- Joins the wooden handle of a fret saw to the frame's rear jaw, and forms the fixed face against which the blade is clamped.
- Datum: the axis of the M5 clamp bolt; x runs towards the handle, y up the jaw.
- Jaw: 12 mm wide, flat from y = −7 to about 17, then sloping forward. The blade's plane lies 2 mm in front of it.
- Two countersunk 2.5 mm rivets, heads 4.5 mm, at (2.25, 7) and (−2.25, 13), flush under a clamp plate.
- Handle axis: y = −2.5. The ferrule's face is at x = 13, with a slot 9.2 × 2.2 mm opened to 6.6 mm round in the middle.
- The wood starts at x = 13.5, with a slot 8.4 × 1.9 mm to x = 53.5 and a 6.5 mm bore to 57.5. A 2.5 mm nail crosses at x = 45.
- Loads: 60 N along the handle; 20 N sideways at x = 75.
- Damp hands. 30,000 a year.

One flat piece can do both jobs, so the tang is stamped from 2 mm C45, hardened and zinc plated. The thickness fills the gap between jaw and blade.

The head follows the jaw's width. Its arm ends at y = 16.8, where the jaw starts to slope, and takes both rivets in countersunk 2.7 mm holes. A rounded quarter leads into a neck 10 mm high, whose 1 mm shoulder stops on the ferrule.

The shank is 9 mm wide. Three barbs bite 0.1, 0.2 and 0.3 mm a side into the slot; the proudest goes in last, so each cuts fresh wood. Their steep sides face the head and resist pulling out. A pointed end starts the shank, and a 2.6 mm hole takes the nail.

Sideways load is the worst: 20 × 62/6 gives about 207 MPa at the front of the plain shank. A pressed rib, 1.5 mm high, stiffens it through the ferrule and fits the round opening.

CAD program (OpenSCAD, mm):

```openscad
// Tang.

$fn = 96;
eps = 0.01;

TIP = 7; // jaw's end below the bolt
PLATE_W = 12;
TANG_HEAD_R = 10;
TANG_NECK_W = 10;
TANG_CORNER_R = 1;
HANDLE_DROP = 2.5; // handle's axis below the bolt
SHANK_W = 2 * (TIP - HANDLE_DROP);
// flat top of the pressed rib
RIB_FROM = 9.5;
RIB_W = 3;
RIB_H = 1.5;
TANG_T = 2;
TANG_L = 53;
RIB_TO = 22;
TANG_HOLE = 5.3; // for the bolt
TANG_TOP = 16.8; // the riveted arm under the plate
BARBS = 3;
BARB_FROM = 30;
BARB_PITCH = 4.5;
BARB_DEPTH = 0.7;
BARB_RAMP = 3;
BARB_STEP = 0.1; // each barb stands prouder than the one that goes in before it
POINT_L = 6;
POINT_W = 5;
RIVETS = [[2.25, 7], [-2.25, 13]]; // from the rear bolt; staggered, three diameters apart, on the flat below the joggle
RIVET_HEAD_D = 4.5;
RIVET_D = 2.5; // the shank as it goes in; setting swells it to fill the holes
RIVET_HOLE = RIVET_D + 0.2; // room for the plating, and for the spacing of punched holes against drilled ones
FERRULE_AT = 13; // from the rear bolt
NAIL_AT = 45;
NAIL_HOLE = 2.6;

// Half the shank's width at the crest of barb k.
function crest(k) = SHANK_W / 2 - max(k, 0) * BARB_STEP;

module head() {
    side = PLATE_W / 2;
    shoulder = TANG_NECK_W - TIP;
    r = TANG_CORNER_R;

    // the neck is drawn long and cut off square at the ferrule
    intersection() {
        offset(r = r) offset(delta = -r) // outer corners
            offset(r = -r) offset(delta = r) // inner corners
                union() {
                    translate([-side, -TIP])
                        square([side + FERRULE_AT + 2 * r, TIP + shoulder]);
                    translate([-side, -TIP])
                        square([PLATE_W, TIP + TANG_TOP]);
                    intersection() {
                        circle(TANG_HEAD_R, $fn = 192);
                        square(TANG_HEAD_R);
                    }
                }
        translate([-PLATE_W, -PLATE_W])
            square([PLATE_W + FERRULE_AT, PLATE_W + TANG_TOP + 1]);
    }
}

module shank() {
    edge = [
        [FERRULE_AT - eps, SHANK_W / 2],
        for (k = [0 : BARBS - 1])
            let (x = BARB_FROM + k * BARB_PITCH)
                each [
                    [x - BARB_RAMP, crest(k - 1)],
                    [x, crest(k) - BARB_DEPTH],
                    [x, crest(k)]
                ],
        [TANG_L - POINT_L, crest(BARBS - 1)],
        [TANG_L, POINT_W / 2]
    ];

    translate([0, -HANDLE_DROP])
        polygon(concat(
            [for (p = edge) [p[0], -p[1]]],
            [for (i = [len(edge) - 1 : -1 : 0]) edge[i]]
        ));
}

// The blank, about the bolt: a quarter-round head with an arm for the rivets,
// a neck whose shoulder stops on the ferrule, and a barbed, pointed shank.
module tang_blank() {
    linear_extrude(TANG_T) {
        head();
        shank();
    }
}

// Hulls the children between the two ends of the rib.
module along_rib() {
    hull()
        for (x = [RIB_FROM + RIB_W / 2, RIB_TO - RIB_W / 2])
            translate([x, -HANDLE_DROP, 0])
                children();
}

// Sides at 45 degrees, with a rounded edge around the flat top.
module rib() {
    r = TANG_T / 2;
    foot = RIB_W / 2 + RIB_H;
    arc_x = RIB_W / 2 - r * tan(22.5);

    along_rib()
        rotate_extrude()
            polygon(concat(
                [[0, -eps], [foot + eps, -eps]],
                [for (i = [0 : 12])
                    let (a = 45 + i * 45 / 12)
                        [arc_x + r * cos(a), RIB_H - r + r * sin(a)]],
                [[0, RIB_H]]
            ));
}

module hollow() {
    along_rib()
        translate([0, 0, -eps])
            cylinder(h = RIB_H + eps, r1 = RIB_W / 2 + RIB_H + eps, r2 = RIB_W / 2);
}

module hole(d) {
    translate([0, 0, -eps])
        cylinder(h = TANG_T + 2 * eps, d = d);
}

module rivet_hole() {
    hole(RIVET_HOLE);
    // 90 degree countersink
    translate([0, 0, TANG_T - RIVET_HEAD_D / 2])
        cylinder(h = RIVET_HEAD_D / 2 + eps, r1 = 0, r2 = RIVET_HEAD_D / 2 + eps);
}

module tang() {
    difference() {
        union() {
            tang_blank();
            translate([0, 0, TANG_T]) rib();
        }
        hollow(); // the hollow behind the rib

        hole(TANG_HOLE);
        translate([NAIL_AT, -HANDLE_DROP, 0]) hole(NAIL_HOLE);
        for (p = RIVETS)
            translate([p[0], p[1], 0]) rivet_hole();
    }
}

tang();
```
